- Holds the lip seal that keeps dust out of the roll joint in a robot's forearm.
- Datum: front face of the reducer's flange, 142 mm across. A register of 114.97 mm stands 6 mm out of it.
- Twelve M5 × 30 cap screws on a 132 mm circle, the first at 15°, hold the reducer. They pass through this ring, the 11 mm flange, and on into the housing, which needs 12 mm of thread.
- Seal: 105 × 120 × 7, running on a 105 mm hub.
- A turning flange, 140 mm across, passes 17 mm in front of the datum.
- At 90° a gauge blade must drop into a 3.2 mm wide mark in the ring's front and into one like it across the turning flange's rim, whose floor lies 68 mm from the axis, to set the joint's zero.
- Spatter and grinding dust. 300 a year.

The seal must sit true to the hub, so the ring centres on the reducer's register with a 115 mm bore and takes the seal in a 120 mm seat, 7 mm deep. Both are turned from 6061 tube; the ring only passes on screw clamp, and aluminium does that at a moderate tightening torque.

It is 15 mm long, which leaves 2 mm to the turning flange. The screw heads have to vanish below that face, so they are sunk by 8 mm. This leaves 7 mm under each head, and 30 − 7 − 11 gives the 12 mm of thread asked for.

The screw circle lies close to the seal. The 9 mm counterbores leave 1.5 mm of wall to the seat, and the 144 mm outside gives them the same 1.5 mm on the other side. A slot 6 mm deep at 90°, midway between two screws, takes the gauge blade. The rim is painted.

The part in CadQuery (millimetres):

```python
"""Seal ring of the roll joint, R2. The datum, the front face of the reducer's flange, lies at z = 167; z points to the turning flange."""

import cadquery as cq

CLEAR = {3: 3.4, 4: 4.5, 5: 5.5, 6: 6.6, 8: 9, 10: 11, 12: 13.5, 16: 18.5}
MARK_WIDTH = 3.2
MARK_LENGTH = 12
ELBOW_FRONT = 182
NOSE_D, R2_SEAT = 144, 156
TUBE_FLANGE_D = 140
R2_THICK = 11
R2_BODY = 115
R2_BOLTS = 132
R2_SEAL = (105, 120, 7)
R2_MARK_FLOOR = TUBE_FLANGE_D / 2 - 2
R2_CASE_SINK = 8

start = R2_SEAT + R2_THICK
shoulder = ELBOW_FRONT - R2_SEAL[2]
edge = 0.5
outer, body, seal = NOSE_D / 2, R2_BODY / 2, R2_SEAL[1] / 2

ring = (
    cq.Workplane("XZ")
    .polyline([
        (outer - edge, start),
        (outer, start + edge),
        (outer, ELBOW_FRONT - edge),
        (outer - edge, ELBOW_FRONT),
        (seal + edge, ELBOW_FRONT),
        (seal, ELBOW_FRONT - edge),
        (seal, shoulder),
        (body + edge, shoulder),
        (body, shoulder - edge),
        (body, start + edge),
        (body + edge, start),
    ])
    .close()
    .revolve(360, (0, 0, 0), (0, 1, 0))
)

# Reducer, Heads
ring = (
    ring.faces(">Z")
    .workplane(origin=(0, 0, ELBOW_FRONT))
    .polarArray(R2_BOLTS / 2, 15, 360, 12)
    .cboreHole(CLEAR[5], 9, R2_CASE_SINK)
)

# Zero mark: a groove across the rim, with its floor at that radius
mark = (
    cq.Workplane("XY", origin=(0, R2_MARK_FLOOR + MARK_LENGTH / 2, ELBOW_FRONT))
    .slot2D(MARK_LENGTH, MARK_WIDTH, 90)
    .extrude(-6)
)

result = ring.cut(mark)
```
